Dirt and spray must be kept out of the rear of a hydraulic cylinder, where an 8 mm rod slides 30 mm and swings 2.5° each way about a point that lies 14.4 to 44.4 mm inside the mouth. Measured inward from the mouth's end face, the housing has a 24 mm bore with a 0.5 mm chamfer, a groove 25.2 mm across from 2.5 to 3.4 mm, and a retaining ring whose rear face is at 7.1 mm. Each stroke shifts about 7 mL of air behind the piston, which must be able to pass. The cover sees -40 to 100 °C, with peaks of 120 °C, and traces of glycol fluid; 50,000 a year are wanted.

At full stroke, 2.5° of swing moves the rod about 1.9 mm sideways here, so the cover must seal on the rod and follow it. I use one compression moulding in EPDM, which stands the fluid.

A thick rim grips the bore, 0.45 mm oversize on the radius. A bead on it snaps into the groove, so the sliding rod can't drag the cover out. From the rim's inner end a cone little more than 1 mm thick runs back to a lip on the rod. The cone flexes while the rim stays put. The lip is 1.5 mm long and 0.3 mm tight on the radius, so it wipes the rod.

A 1.5 mm hole through the cone lets the air in and out. The whole boot lies between 0.5 and 6.1 mm from the mouth: recessed from knocks, and 1 mm clear of the retaining ring.

The part in FreeCAD (millimetres):

```python
"""Dust boot. Drawn free. Its bead, at z = 0, sits in a groove of the mouth; the cone lets the rod swing, the lip wipes it and a hole lets the piston breathe."""

import FreeCAD as App
import Part
from FreeCAD import Vector

MOUTH = -27.5
SEAT_D = 24
EDGE = 0.5
CLIP_X = -20.4
GROOVE_D = 25.2
BEAD_X, BEAD_W, BOOT_GRIP, BREATHER_D = -25, 0.9, 0.45, 1.5  # dust boot; its groove is too narrow to catch the circlip
M8 = 8
SQUEEZE = 0.3
BOOT_BACK, BOOT_FRONT = MOUTH + EDGE - BEAD_X, CLIP_X - 1 - BEAD_X


def turned(corners):
    """A solid of revolution about the z axis, from (radius, height) corners; a third number rounds the corner."""
    points = [Vector(c[0], 0, c[1]) for c in corners]
    section = Part.Face(Part.makePolygon(points + points[:1]))
    solid = section.revolve(Vector(0, 0, 0), Vector(0, 0, 1), 360)
    for r, z, radius in [c for c in corners if len(c) == 3]:
        edges = [e for e in solid.Edges if isinstance(e.Curve, Part.Circle)
                 and abs(e.Curve.Radius - r) < 1e-5 and abs(e.Curve.Center.z - z) < 1e-5]
        solid = solid.makeFillet(radius, edges)
    return solid


rim, bead, lip, back, front = SEAT_D / 2 + BOOT_GRIP, GROOVE_D / 2 + BOOT_GRIP, M8 / 2 - SQUEEZE, BOOT_BACK, BOOT_FRONT
boot = turned([(rim - 2, back), (rim, back), (rim, 0), (bead, 0.2), (bead, BEAD_W - 0.4), (rim, BEAD_W), (rim, front, 0.8), (rim - 4, front, 1),
               (lip + 0.6, back + 1.5), (lip, back + 1.5), (lip, back), (lip + 1, back), (rim - 3.5, front - 1.1), (rim - 2, front - 1.1, 0.5)])
breather = Part.makeCylinder(BREATHER_D / 2, front - back, Vector(0, -SEAT_D / 4, back))

result = boot.cut(breather)
Part.show(result)
```
